- Housing of a robot's screen head. The user stands behind the robot, about 1 m from the screen, with eyes 1.6 m up.
- Datum: top of the head's base plate, 937 mm above the floor; x forward, y left. The plate runs from x = -89 to 90 and is 202 wide, and M4 screws come up through it at x = -74 and 75, y = ±70.
- Screen: module 165 × 100, glass 180 × 112 taped on from outside, centre about 60 up. Its boards and plugs need 40 mm behind it.
- On top: a camera tower with a 66 mm foot at x = 16, held by three M4 screws on a 54 mm circle, with a cable hole for a 19 mm grommet; a stop button with a 16 mm thread and a 28 mm head, at x = 16, y = -68.
- Flat side plates are welded into both ends.
- A hand hits the button with 50 N. Mist and wiping.
- 500 a year.

From eyes 600 mm above the screen and 1 m away the line of sight falls by about 31 degrees, so I lean the screen 30 degrees from upright.

One strip of 1.5 mm DC01, 205 wide, folds into the whole profile: a flange, the front face at 18 degrees, the top, the screen's slope and a second flange. At 113 mm high the slope is 130 long, which holds the 112 glass with a margin at both ends, and the top is 93 deep, which takes the tower's foot.

The opening is 166 × 101, so the module drops through and the glass covers the cut edge. The flanges turn inward by 34 mm and carry clinch nuts; the screws come from below, so none shows from above. They must be folded first, while the brake can still reach them. The inside bend radius is 3 mm. Powder coat keeps the mist off the steel.

The part in CadQuery (millimetres):

```python
"""Head hood."""

import math
import cadquery as cq

SHEET = 1.5
CLEAR = {3: 3.4, 4: 4.5, 5: 5.5, 6: 6.6, 10: 11}  # clearance holes, ISO 273
CLINCH = {3: (4.2, 6.3, 1.5), 4: (5.4, 7.9, 2), 5: (6.4, 8.7, 2), 6: (8.7, 11, 4)}  # self-clinching nuts: hole, body, height
GROMMET = (19, 16)
HEAD_W, HEAD_H, HEAD_X, HEAD_R, HEAD_FLANGE = 205, 113, (-98, 97), 3, 34
SCREEN_TILT, FACE_TILT = 30, 18
HEAD_TOP_X = (HEAD_X[0] + HEAD_H * math.tan(math.radians(SCREEN_TILT)), HEAD_X[1] - HEAD_H * math.tan(math.radians(FACE_TILT)))
LCD = (165, 100)
SCREEN_UP = 68
TOWER_AT = 16
CAM_BOSS_R = 27
STOP_Y = -68


def ring(radius, count, start=0):
    return [(radius * math.cos(a := math.radians(start + k * 360 / count)), radius * math.sin(a)) for k in range(count)]


def both_sides(places):
    return [(x, side * y) for side in (1, -1) for x, y in places]


HOOD_SCREWS = both_sides([(HEAD_X[0] + 24, 70), (HEAD_X[1] - 22, 70)])
CAM_TOWER_SCREWS = [(TOWER_AT + x, y) for x, y in ring(CAM_BOSS_R, 3)]
SLOPE = cq.Vector(math.sin(math.radians(SCREEN_TILT)), 0, math.cos(math.radians(SCREEN_TILT)))
SCREEN_FACE = cq.Plane(
    origin=cq.Vector(HEAD_X[0], 0, 0) + SLOPE * SCREEN_UP,
    xDir=(0, -1, 0),
    normal=(-SLOPE.z, 0, SLOPE.x),
)

HOOD = [(HEAD_X[0], 0), (HEAD_X[1], 0), (HEAD_TOP_X[1], HEAD_H), (HEAD_TOP_X[0], HEAD_H)]

# bent sheet, open at both sides
hood = (
    cq.Workplane("XZ")
    .polyline(HOOD)
    .close()
    .extrude(HEAD_W / 2, both=True)
    .edges("|Y")
    .fillet(HEAD_R + SHEET)
    .faces("<Y or >Y")
    .shell(-SHEET)
)

# opening between the two bottom flanges
gap = (HEAD_X[0] + HEAD_FLANGE, HEAD_X[1] - HEAD_FLANGE)
hood = hood.cut(
    cq.Workplane("XY", origin=((gap[0] + gap[1]) / 2, 0, 0)).box(gap[1] - gap[0], HEAD_W + 2, 4 * SHEET)
)

# screen window
window = cq.Sketch().rect(LCD[0] + 1, LCD[1] + 1).vertices().fillet(1)
hood = hood.cut(cq.Workplane(SCREEN_FACE).placeSketch(window).extrude(-SHEET))

# holes in the flanges, then in the top
hood = (
    hood.copyWorkplane(cq.Workplane("XY", origin=(0, 0, SHEET)))
    .pushPoints(HOOD_SCREWS)
    .hole(CLINCH[4][0], SHEET)
    .copyWorkplane(cq.Workplane("XY", origin=(0, 0, HEAD_H)))
    .pushPoints(CAM_TOWER_SCREWS)
    .hole(CLEAR[4], SHEET)
    .pushPoints([(TOWER_AT, 0)])
    .hole(GROMMET[0], SHEET)
    .pushPoints([(TOWER_AT, STOP_Y)])
    .hole(16.3, SHEET)  # 16 mm button
)

result = hood
```
